The round plastic base of a shop robot has a front opening, closed by a flush cover 3 mm thick. The cover needs four fixing points that the thin shell itself can't offer. One piece should serve all four; that makes 400 a year.

Requirements, measured from each screw's axis:
- The screw is a countersunk M4 x 8, square to the wall, and is undone at every service.
- The edge of the opening lies 9 mm to the side at the lower points and 13.5 mm at the upper ones. Beyond it is the shell, 3 mm thick, whose outside must stay unbroken.
- The shell's inside has a radius of 232 mm at the lower points and 224 mm at the upper ones.
- A rubber strip passes 10 mm below the lower screws.
- Blows on the cover are taken elsewhere; the fixing carries only its weight and the screw's pull.

With no screw allowed through the shell, the cleat is bonded to its inside and reaches past the edge to the cover's screw. It is sintered in PA12: the piece is small and curved, and 400 a year don't call for a mould.

It is 34 mm long, 7 mm to one side of the screw and 27 to the other. That leaves at least 13 mm of bond on the shell. Turned end for end, the same piece serves left and right. Its back follows the smaller radius, 224 mm. Against the 232 mm wall it then gapes by less than 0.1 mm, which the glue fills.

The height of 16 mm stays over 1 mm clear of the rubber strip: 10 - 8 = 2 mm, less the 0.6 mm by which the inner face, 11 mm behind the skin, drops because the wall leans 3 degrees. The body is 8 mm thick, enough for a brass M4 insert 6 mm long in a 5 mm hole, since a thread cut in nylon would wear with every service. Through the 3 mm cover, the screw reaches 5 mm into it.

The part in OpenSCAD (millimetres):

```openscad
// Cover cleat. Bonded inside the shell beside the front opening; it takes one screw of the service cover.
//
// Drawn with z outward along the screw and its height along y; the origin is on its back.

$fn = 96;

INSERT_D = 5;
BASE_TOP = 208;
BASE_R = 225;
SHELL_T = 3;
SHELL_DRAFT = 3;  // degrees by which the shell's wall leans in toward the top
CLEAT_Z = [84, 178];
CLEAT = [34, 16, 8];
eps = 0.01;

// The shell's outside radius at a height above the floor; at the lower points a bumper band stands 3 mm further out.
function wall_r(z) = BASE_R + (BASE_TOP - z) * tan(SHELL_DRAFT);

r = wall_r(CLEAT_Z[1]) - SHELL_T;

module profile() {
    translate([0, -r])
        intersection() {
            difference() {
                circle(r, $fn = 720);
                circle(r - CLEAT[2], $fn = 720);
            }
            translate([-7, 0])
                square([CLEAT[0], 2 * r]);
        }
}

difference() {
    rotate([90, 0, 0])
        linear_extrude(CLEAT[1], center = true)
            profile();
    translate([0, 0, -CLEAT[2] - 1])
        cylinder(d = INSERT_D, h = CLEAT[2] + 1 + eps);
}
```
